A hand knob screws into a centrifuge's drive hub and clamps the rotor down. We need the piece between knob and rotor: it passes on the clamping force, guides the knob's stem and keeps the undone knob on the rotor.

Everything lies on the rotor's axis; heights are from the rotor's top, which is flat out to 40 mm radius.

- Rotor: M24 x 1.5 hole, threaded 30 mm deep.
- Knob's washer: 30 mm across, underside at +20 mm. This height sets how far the stem reaches into the hub.
- Stem, clamped: 16.9 mm shank from +23 to 0, 13 mm neck from -2 to -43.5, M16 x 1.5 thread from -46.5 to -66.5. Undoing raises it 16.5 mm. It is fitted from above.

The knob is tightened to 5 N m, about 5 / (0.2 x 0.016) = 1,600 N. A spanner must be able to remove the piece for service. It is wiped with ethanol and used at 2 to 40 °C. We build 300 rotors a year.

Captivity comes from a short thread at the foot. The last 8 mm of the bore, from -19 to -27 mm, is M16 x 1.5. The stem is screwed through it once, and its 13 mm neck then turns freely there. With the knob undone, the stem's thread lies 3 mm below the foot and cannot be lifted out by accident.

Above that thread the bore is 17 mm, which guides the 16.9 mm shank. The M24 spigot is 27 mm long and stops 3 mm short of the end of the rotor's thread. A 3 mm relief under the flange lets the thread run out, so the 52 mm flange seats flat and takes the clamping force straight to the rotor.

The top is a 38 mm hexagon, 20 mm above the rotor. It takes a spanner and carries the whole 30 mm washer.

All the round features share one axis, so I turn it from 303 stainless, which cuts clean threads and stands ethanol. The hexagon is then milled and the edges tumbled.

The part in OpenSCAD (millimetres):

```openscad
// Collar. M24 x 1.5 into the rotor. The knob's stem is screwed through the short M16 x 1.5 at its foot, and is then captive.

$fn = 96;

COLLAR_AF = 38;
COLLAR_H = 20;
FLANGE_D = 52;
FLANGE_T = 3;
HEX_CORNER = 1;
HEX_BLEND = 2;
SPIGOT_D = 24;
SPIGOT_L = 27;
RELIEF_D = 21.6;
RELIEF_W = 3;
COLLAR_BORE = 17;
KEEPER_L = 8;
STEM_D = 16;
CHAMFER = 1;
BLEND_STEP = 6;  // degrees of arc per facet
eps = 0.01;

// Flange, thread relief and spigot
module turned_body() {
    rotate_extrude()
        polygon([
            [0, -SPIGOT_L],
            [SPIGOT_D / 2 - CHAMFER, -SPIGOT_L],
            [SPIGOT_D / 2, -SPIGOT_L + CHAMFER],
            [SPIGOT_D / 2, -RELIEF_W],
            [RELIEF_D / 2, -RELIEF_W],
            [RELIEF_D / 2, 0],
            [FLANGE_D / 2, 0],
            [FLANGE_D / 2, FLANGE_T - CHAMFER],
            [FLANGE_D / 2 - CHAMFER, FLANGE_T],
            [0, FLANGE_T]
        ]);
}

// Places children on the centres of the hexagon's rounded corners
module at_corners() {
    for (a = [0 : 60 : 300])
        rotate(a)
            translate([(COLLAR_AF / 2 - HEX_CORNER) / cos(30), 0, FLANGE_T])
                children();
}

module hexagon() {
    hull()
        at_corners()
            translate([0, 0, -eps])
                cylinder(r = HEX_CORNER, h = COLLAR_H - FLANGE_T + eps);
}

// Concave blend between the hexagon and the flange
function blend_r(t) = HEX_CORNER + HEX_BLEND * (1 - sin(t));
function blend_z(t) = HEX_BLEND * (1 - cos(t));

module hex_blend() {
    for (t = [0 : BLEND_STEP : 90 - BLEND_STEP])
        hull()
            at_corners() {
                translate([0, 0, -eps])
                    cylinder(r = blend_r(t), h = blend_z(t) + eps);
                translate([0, 0, blend_z(t)])
                    cylinder(r1 = blend_r(t), r2 = blend_r(t + BLEND_STEP),
                             h = blend_z(t + BLEND_STEP) - blend_z(t));
            }
}

difference() {
    union() {
        turned_body();
        hexagon();
        hex_blend();
    }
    // Keeper thread, right through
    translate([0, 0, -SPIGOT_L - eps])
        cylinder(d = STEM_D, h = COLLAR_H + SPIGOT_L + 2 * eps);
    // Bore above the keeper
    translate([0, 0, -SPIGOT_L + KEEPER_L])
        cylinder(d = COLLAR_BORE, h = COLLAR_H + SPIGOT_L - KEEPER_L + eps);
}
```
